A robotic mower's gearmotor shaft has to turn a polypropylene wheel hub for years without wearing the plastic loose. This part sits between them. Datum: the shoulder on the shaft where its flats begin, Z outward, mm.

- Shaft: Ø12 with two flats, 9 across, ending at z 24.5, with an M6 thread in its end.
- Hub: its boss is about Ø26 outside and 23 long, and is moulded to suit this part.
- An M6 screw with a Ø25 washer holds the wheel on.
- A fixed seal housing ends 1.5 before the shoulder.
- Peak torque 4.5 N m, both ways; wet grass.
- Needed: 120,000 a year.

If the hub sat straight on the shaft, 4.5 N m would press its plastic with about 19 MPa at the edges of the two flats, and it would creep loose. A hexagon of 19 mm across flats spreads the same torque over six faces and brings this to about 4 MPa where the hub bears on whole faces. Its corners still leave over 2 mm of plastic in the boss.

The bore follows the shaft with 0.08 mm of play on the diameter and 0.06 mm across the flats. The piece is 25 mm long and the shaft ends at 24.5 mm, so the screw clamps steel on steel and not the plastic. A flange, 27 mm across and 2 mm thick, holds the hub on the inside; the washer holds it outside.

At 120,000 a year it is cold-formed like a long flange nut from low-carbon steel. The flats are broached, and zinc protects it.

The model, in CadQuery:

```python
"""Wheel driver. A steel hexagon that takes the torque off the shaft's flats; the hub sits on it between its flange and the wheel's washer.

Z points outward; z = 0 lies 23 mm outward of the shaft's shoulder, which is at z = -23 here.
"""

import math
import cadquery as cq

SHAFT_D, SHAFT_FLATS, SHAFT_SHOULDER, HUB_FACE = 12, 9, -23, 2
DRIVER_AF = 19
DRIVER_FLANGE = (27, 2)


def shaft_section(length):
    """The driver's bore."""
    flats = (
        cq.Workplane("XY", origin=(0, 0, SHAFT_SHOULDER))
        .rect(SHAFT_FLATS + 0.06, 2 * SHAFT_D)
        .extrude(length)
    )
    return (
        cq.Workplane("XY", origin=(0, 0, SHAFT_SHOULDER))
        .circle(SHAFT_D / 2 + 0.04)
        .extrude(length)
        .intersect(flats)
    )


def driver_hexagon(length):
    return (
        cq.Workplane("XY", origin=(0, 0, SHAFT_SHOULDER))
        .polygon(6, 2 * DRIVER_AF / math.sqrt(3))
        .extrude(length)
        .edges("|Z")
        .fillet(1)
    )


flange, thickness = DRIVER_FLANGE
length = HUB_FACE - SHAFT_SHOULDER
driver = (
    cq.Workplane("XY", origin=(0, 0, SHAFT_SHOULDER))
    .circle(flange / 2)
    .extrude(thickness)
    .union(driver_hexagon(length))
    .cut(shaft_section(length))
)

result = driver
```
